- A manipulator's arm must stay where it is let go. This part gives the friction at its vertical shoulder.
- It rubs on a flat, bare steel face, 57 mm from the swing axis, and must hold 20 N m.
- Guide: a vertical bore of 22 mm, 62 mm long, that swings with the arm. Its lower end is 3 mm above the steel face.
- The guide's upper 24 mm are threaded M24 x 2. The part must come out that way for replacement.
- Above it sit a spring, 21.5 mm across and 33 mm long when pressing with 1,220 N and 41 mm when free, and a set screw 16 mm long that ends level with the guide.
- Dry, dusty, hand pace. 200 a year, plus spares.

To hold 20 N m, the pad needs a friction of 20 / (1,220 N x 0.057 m) = 0.29 on dry steel. Phenolic laminate should give that without scoring the face, but the value has to be tested.

The shape is a disc, turned, tapped and parted from rod. Its diameter of 21.8 mm slides in the 22 mm guide and still passes the crests of the M24 x 2 thread, so a worn pad has a free way out once screw and spring are removed. A plain disc couldn't be gripped, though: its top lies 62 + 3 - 16 = 49 mm down the guide. So the pad has an M5 thread, 8 mm deep, in the middle of its top. A screw 70 mm long draws it out, and stands 70 - 8 - 49 = 13 mm above the guide, less the wear.

The height is 16 mm, which is what spring and screw leave. Of that, 13 mm stay inside the guide and keep the pad upright.

A 0.5 mm chamfer on the rubbing edge leaves a face 20.8 mm across, so the pressure is 1,220 / 340 = 3.6 MPa. The spring follows the wear, but it is pressed by only 41 - 33 = 8 mm, so each millimetre of wear takes 1,220 / 8 = 153 N, an eighth of the hold. The screw must be turned in by as much as the pad wears.

CAD program (build123d, mm):

```python
"""Drag pad. It comes out upward through the guide's thread."""

from build123d import *

LEAD = 0.5  # lead-in chamfer
DRAG_PAD = (21.8, 16)
UP = (Align.CENTER, Align.CENTER, Align.MIN)


def rims(part, radius, *heights):
    """The circular edges of that radius at those heights."""
    return [e for e in part.edges().filter_by(GeomType.CIRCLE) if abs(e.radius - radius) < 1e-4 and any(abs(e.arc_center.Z - z) < 1e-4 for z in heights)]


with BuildPart() as pad:
    Cylinder(DRAG_PAD[0] / 2, DRAG_PAD[1], align=UP)
    chamfer(rims(pad, DRAG_PAD[0] / 2, 0), LEAD)
    with Locations((0, 0, DRAG_PAD[1])):
        Hole(5 / 2, 8)  # M5 for the screw that draws it out

result = pad.part
```
